- Rear half of the left foot of a driving toy rabbit. It completes the foot's shape and closes its joint to the body.
- Datum: x from the toy's middle, y rearward from the front swivel's axis, z from the floor.
- Front half: ends at y = 10, where the foot reaches x = 67.4 and z = 32, with its sole at z = 7.5. Above z = 12 it has a lip 1.5 mm high and 1 mm thick, 1.05 mm under the skin.
- Body lug: 3 mm thick, rear face at y = 18.1, with a hole at x = 60, z = 16.5. The front half's spigot sits in it, with a pilot bore for a 2.6 mm screw.
- Body side: a barrel, 42 mm from the middle at z = 16 and 46 mm at z = 24, both near y = 14; about 6 mm less at y = 42.
- Load: a child's 90 N sideways pull.
- Indoor floors, saliva, knocks.
- 100,000 a year.

The piece has to match a seam and a body, and take a screw that a child can't reach. I mould it in ABS as an open shell with 2.2 mm walls and a 2 mm sole, parted at the seam so that it draws straight back.

Along the seam a rebate 1.7 mm deep leaves a 0.95 mm outer edge over the front half's lip. That hides the joint and locates the halves with 0.1 mm at the side. The inner side is cut to the barrel with 0.15 mm of clearance, so the foot looks joined to the body without bearing on it.

A round post runs forward to the lug's rear face. Its end has a 2.9 mm hole through a 1.8 mm seat, and a 5.6 mm well behind it takes the screw's head. One screw then clamps this half, the lug and the front half. If the screw alone took the 90 N, it would press on the seat with 90 / (2.6 x 1.8) = 19 MPa, which ABS bears.

The part in build123d (millimetres):

```python
"""Left foot back."""

import functools
import math
from bisect import bisect
from itertools import accumulate
from build123d import *

DRAFT = 0.6  # degrees, on walls, ribs and bosses
SLOPE = math.tan(math.radians(DRAFT))
PLAY = 0.2  # a side, between mouldings that move
LIP, LIP_HIGH = 1.15, 1.5  # lapped seams: how far under the skin the lip begins, and its height
MID = 14  # parting plane of the body, behind the front swivel's axis
PILOT = 2.05
CLEAR = 2.9
BOSS = 5.4
WELL = 5.6
SEAT = 1.8  # under a screw's head
BASE_Z = 7.5  # underside above the floor
TORSO = [(BASE_Z, -37, 37, -23.4, 50.5, 2.35, 3.2), (8.8, -37.8, 37.8, -23.5, 54, 2.35, 2.95), (11, -39.2, 39.2, -23.7, 57, 2.35, 2.7), (16, -42.2, 42.2, -24.1, 61, 2.35, 2.45),
         (24, -46, 46, -24.8, 64.1, 2.4, 2.35), (36, -48.8, 48.8, -26.4, 65.2, 2.45, 2.3), (48, -49.6, 49.6, -27.4, 65.5, 2.45, 2.3),
         (60, -48.8, 48.8, -27.2, 64, 2.45, 2.3), (72, -46.3, 46.3, -25, 60.7, 2.45, 2.35), (82, -42, 42, -21.3, 55.7, 2.45, 2.4),
         (89, -35.5, 35.5, -16, 48.7, 2.4, 2.4), (93.8, -24, 24, -7, 37.5, 2.2, 2.2), (96, -8, 8, 7, 22, 2, 2)]
FOOT_MID, FOOT_WALL = 10, 2.2  # the seam across each foot
FOOT = [(7, 20.6, 65.4, -9.4, 40, 2.05, 2.55), (8.2, 19.2, 66.8, -10.8, 41.4, 2.05, 2.55), (10.5, 18.6, 67.4, -11.4, 42, 2.05, 2.55), (16, 18.8, 67.2, -11, 41.7, 2.05, 2.55),
        (22, 20, 65, -8.7, 39, 2, 2.45), (27.5, 24, 59.5, -4.5, 33, 2, 2.3), (31, 30, 51, 1, 24.5, 2, 2.1), (32.3, 37, 44, 7, 15, 2, 2)]
UPRIGHT = Plane((0, 0, 0), x_dir=(0, 0, 1), z_dir=(0, 1, 0))  # rows rise along z
FRONT, BACK = -1, 1
FOOT_SCREW = (60, 16.5)
LUG_Y = 16.6
LUG_T = 3
SPIGOT = 4.4
TOES, TOE_R = [(58.8, -6.6, -46), (64.9, 1.4, -26)], 4.5  # creases: x, y and the way that each faces
SLIDER_X = -51
SLIDER_SLOT = (15, 7.3)
SWITCH = (10.6, 7.5, 4.5)
SWITCH_Z = 12.6


def laid(rows, wall=0.0, count=24):
    """Rows at even steps, on curves through the given ones, set in by wall square to the skin."""
    steps = [math.hypot(b[0] - a[0], max(abs(v - u) for u, v in zip(a[1:5], b[1:5]))) for a, b in zip(rows, rows[1:])]
    rates = [[(v - u) / h for u, v in zip(a, b)] for a, b, h in zip(rows, rows[1:], steps)]
    inner = [[(p * k + q * h) / (h + k) for p, q in zip(a, b)] for a, b, h, k in zip(rates, rates[1:], steps, steps[1:])]
    slopes = [[1.5 * p - 0.5 * q for p, q in zip(rates[0], inner[0])], *inner, [1.5 * p - 0.5 * q for p, q in zip(rates[-1], inner[-1])]]
    marks, out = [0, *accumulate(steps)], []
    for i in range(count):
        s = i * marks[-1] / (count - 1)
        k = min(bisect(marks, s), len(steps)) - 1
        t, h = (s - marks[k]) / steps[k], steps[k]
        ends = list(zip(rows[k], rows[k + 1], slopes[k], slopes[k + 1]))
        r = [(1 + 2 * t) * (1 - t) ** 2 * a + t * (1 - t) ** 2 * h * p + t * t * (3 - 2 * t) * b + t * t * (t - 1) * h * q for a, b, p, q in ends]
        d = [6 * t * (1 - t) * (b - a) / h + (1 - t) * (1 - 3 * t) * p + t * (3 * t - 2) * q for a, b, p, q in ends]
        rise = [way * d[j] / max(d[0], 0.02) for j, way in zip((1, 2, 3, 4), (-1, 1, -1, 1))]
        mean = sum(rise) / 4
        shift = wall * mean / math.hypot(1, mean)
        sides = [r[j] + way * (g * shift - wall * math.hypot(1, g)) for j, way, g in zip((1, 2, 3, 4), (-1, 1, -1, 1), rise)]
        out.append((r[0] + shift, *sides, *r[5:], min(math.hypot(1, mean), 3)))
    return out


def section(row, mid, side):
    """The outline of one row: two halves that lean in from mid by their draft; with side, one half and its chord."""
    x, y0, y1, z0, z1, n0, n1, steep = row
    y, half, edges = (y0 + y1) / 2, (y1 - y0) / 2, {}
    for way, high, power in ((BACK, z1 - mid, n1), (FRONT, z0 - mid, n0)):
        if side == -way:
            edges[way] = Edge.make_line((x, y0, mid), (x, y1, mid))
            continue
        lean = 1.6 * SLOPE * steep * abs(high)
        turns = [k * math.pi / 400 for k in range(401)]
        rise = [abs(math.sin(t)) ** (2 / power) if 0 < k < 400 else 0 for k, t in enumerate(turns)]
        fine = [Vector(x, y + (half - lean * r) * math.copysign(abs(math.cos(t)) ** (2 / power), math.cos(t)), mid + high * r) for t, r in zip(turns, rise)]
        run = [0, *accumulate((b - a).length for a, b in zip(fine, fine[1:]))]
        spots = [(bisect(run, s := run[-1] * k / 12) - 1, s) for k in range(1, 12)]
        points = [fine[0], *(fine[i] + (fine[i + 1] - fine[i]) * ((s - run[i]) / (run[i + 1] - run[i])) for i, s in spots), fine[-1]]
        ways = [Vector(0, -lean, k * high).normalized() * (run[-1] / 12) for k in (1, -1)]
        edges[way] = Edge.make_spline(points, ways, parameters=list(range(13)), scale=False)
    return Wire([edges[side or BACK], edges[-(side or BACK)]])


def lofted(rows, mid, wall=0.0, side=0, at=UPRIGHT, count=24):
    """A smooth solid through rows; with wall, the room inside it; with side, its front or back half, which reaches a little past the parting."""
    past = side * (0.4 + abs(wall) / 5)
    return Solid.make_loft([at * section(row, mid - past, side) for row in laid(rows, wall, count)])


def profile(rows, mid, wall, at=UPRIGHT):
    """A body's outline in its parting plane, set in by wall."""
    sides = [[at.from_local_coords((row[0], row[k], mid)) for row in laid(rows, wall, 48)] for k in (1, 2)]
    ends = [Edge.make_line(sides[0][k], sides[1][k]) for k in (0, -1)]
    return Face(Wire([Edge.make_spline(sides[0]), ends[1], Edge.make_spline(sides[1]), ends[0]]))


def band(face, start, end):
    """A face in a parting plane, thickened along y from start to end."""
    return Solid.extrude(face.moved(Pos(0, start, 0)), Vector(0, end - start, 0))


@functools.cache
def torso(wall=0.0, side=0):
    return lofted(TORSO, MID, wall, side)


@functools.cache
def shoe(wall, side):
    """The left foot, on a flat sole that rises from the seam by its draft."""
    rows = [(FOOT[0][0], *FOOT[2][1:]), *FOOT[2:]] if wall > 1 else FOOT
    sole = slab((0, 90), (FOOT_MID - 3 * side, FOOT_MID + 40 * side), (BASE_Z + 0.9 * wall - 3 * SLOPE, 60), "y", -1)
    return (lofted(rows, FOOT_MID, wall, side) & sole).solid()


def cone(a, b, d, grow=1):
    """A round from a to b, d across at a, that widens (1) or narrows (-1) by the draft, or stays as it is (0)."""
    a, b = Vector(a), Vector(b)
    long, at = (b - a).length, Plane(a, z_dir=b - a)
    return Solid.make_cone(d / 2, d / 2 + grow * SLOPE * long, long, at) if grow else Solid.make_cylinder(d / 2, long, at)


def pin_y(x, z, y0, y1, d, grow=1):
    return cone((x, y0, z), (x, y1, z), d, grow)


def pin_z(x, y, z0, z1, d, grow=1):
    return cone((x, y, z0), (x, y, z1), d, grow)


def boss_y(x, z, y0, y1, d, hole):
    """A cored boss from its free end y0 to its root y1."""
    return pin_y(x, z, y0, y1, d) - pin_y(x, z, y0, y1, hole, -1)


def slab(x, y, z, along=None, grow=1):
    """A block between three pairs of limits. With along, it has its sizes at the first limit on that axis, and widens or narrows from there by the draft."""
    limits = dict(x=x, y=y, z=z)
    if not along:
        return Solid.make_box(*(abs(b - a) for a, b in (x, y, z)), Plane((min(x), min(y), min(z))))
    ways = dict(x=Vector(1, 0, 0), y=Vector(0, 1, 0), z=Vector(0, 0, 1))
    (start, end), (u, v) = limits[along], (k for k in "xyz" if k != along)
    run = ways[along] * math.copysign(1, end - start)
    u, v = (u, v) if ways[u].cross(run).dot(ways[v]) > 0 else (v, u)
    corner = ways[along] * start + ways[u] * min(limits[u]) + ways[v] * min(limits[v])
    wide, high, spread = abs(limits[u][1] - limits[u][0]), abs(limits[v][1] - limits[v][0]), grow * SLOPE * abs(end - start)
    return Solid.make_wedge(wide, abs(end - start), high, -spread, -spread, wide + spread, high + spread, Plane(corner, x_dir=ways[u], z_dir=ways[v]))


def beyond(y, side):
    """All that lies in front of y, or behind it."""
    return slab((-150, 150), (y, y + 150 * side), (-50, 250))


def lap(rows, mid, side, wall, at=UPRIGHT, under=LIP):
    """The front half's lip, or the rebate that takes it in the back half."""
    if side == BACK:
        return band(profile(rows, mid, under - 0.1, at), -1, LIP_HIGH + PLAY)
    return band(profile(rows, mid, under, at), -0.5, LIP_HIGH) - band(profile(rows, mid, wall - 0.15, at), -1, LIP_HIGH + 1)


def slider_slot():
    """The opening for a slider in the right foot's sole, with its rounded lip, drawn on the left before mirroring. The left foot has none."""
    half, long, low, top = SLIDER_SLOT[1] / 2, SLIDER_SLOT[0] - SLIDER_SLOT[1], BASE_Z - 0.05, BASE_Z + FOOT_WALL + 0.3
    with BuildPart() as opening:
        with BuildSketch(Plane.YZ.offset(long / 2), mode=Mode.PRIVATE) as side:
            Polygon((0, low - 1), (half + 1, low - 1), (half + 1, low), (half, low), (half, top), (0, top), align=None)
            fillet(side.vertices().sort_by_distance((half, low, 0))[0], 0.9)
        add([Solid.extrude(side.sketch.face(), Vector(-long, 0, 0)), Solid.revolve(side.sketch.face(), -180, Axis((long / 2, 0, 0), (0, 0, 1)))])
        add(opening.part.rotate(Axis.Z, 180))
    return opening.part.solid().translate((-SLIDER_X, FOOT_MID, 0))


side = BACK
switch = False

x, z = FOOT_SCREW
joint = LUG_Y + side * (LUG_T / 2 + 0.03)
with BuildPart() as foot:
    if side == FRONT:
        add(boss_y(x, z, FOOT_MID, -20, BOSS + 0.6, PILOT - 0.1))
    else:
        add(pin_y(x, z, joint, 50, WELL + 2.4))
    if switch and side == FRONT:  # two cheeks hold the switch by its ends
        for way in (-1, 1):
            end = -SLIDER_X + way * SWITCH[0] / 2
            add(slab((end - way * 1.1, end + way * 1.3), (FOOT_MID, -20), (SWITCH_Z - 1.4, SWITCH_Z + SWITCH[2] + 1.4), "y"))
    add(shoe(0.9, side), mode=Mode.INTERSECT)
    add(shoe(0, side) - shoe(FOOT_WALL, side))
    add(beyond(FOOT_MID, -side), mode=Mode.SUBTRACT)
    over_sole = slab((30, 80), (0, 20), (BASE_Z + 4.5 - (side == BACK) * PLAY, 50))
    add((lap(FOOT, FOOT_MID, side, FOOT_WALL, under=LIP - 0.1) & over_sole).solids(), mode=Mode.ADD if side == FRONT else Mode.SUBTRACT)
    if side == FRONT:
        spigot = pin_y(x, z, joint + LUG_T - 0.3, joint - 0.1, SPIGOT, 0)
        add([pin_y(x, z, joint, FOOT_MID - 0.2, BOSS + 0.4), spigot.chamfer(0.3, None, spigot.edges().sort_by(Axis.Y)[-1:])])
        add(pin_y(x, z, joint + LUG_T, FOOT_MID - 0.2, PILOT + 0.04, -1), mode=Mode.SUBTRACT)
        for toe_x, toe_y, facing in TOES:
            out = Vector(1, 0, 0).rotate(Axis.Z, facing) * (TOE_R - 0.5)
            add(pin_z(toe_x + out.X, toe_y + out.Y, 0, 30, 2 * TOE_R, 0), mode=Mode.SUBTRACT)
    else:
        add([pin_y(x, z, joint + SEAT, 50, WELL), pin_y(x, z, joint, joint + SEAT, CLEAR, 0)], mode=Mode.SUBTRACT)
    if switch:
        add(slider_slot(), mode=Mode.SUBTRACT)
        if side == FRONT:
            half = SWITCH[0] / 2 + 0.05
            add(slab((-SLIDER_X - half, -SLIDER_X + half), (FOOT_MID - SWITCH[1] / 2, FOOT_MID + 0.1), (SWITCH_Z - 0.03, SWITCH_Z + SWITCH[2] + 0.03), "y"), mode=Mode.SUBTRACT)
    add(torso(-0.15), mode=Mode.SUBTRACT)

result = foot.part
```
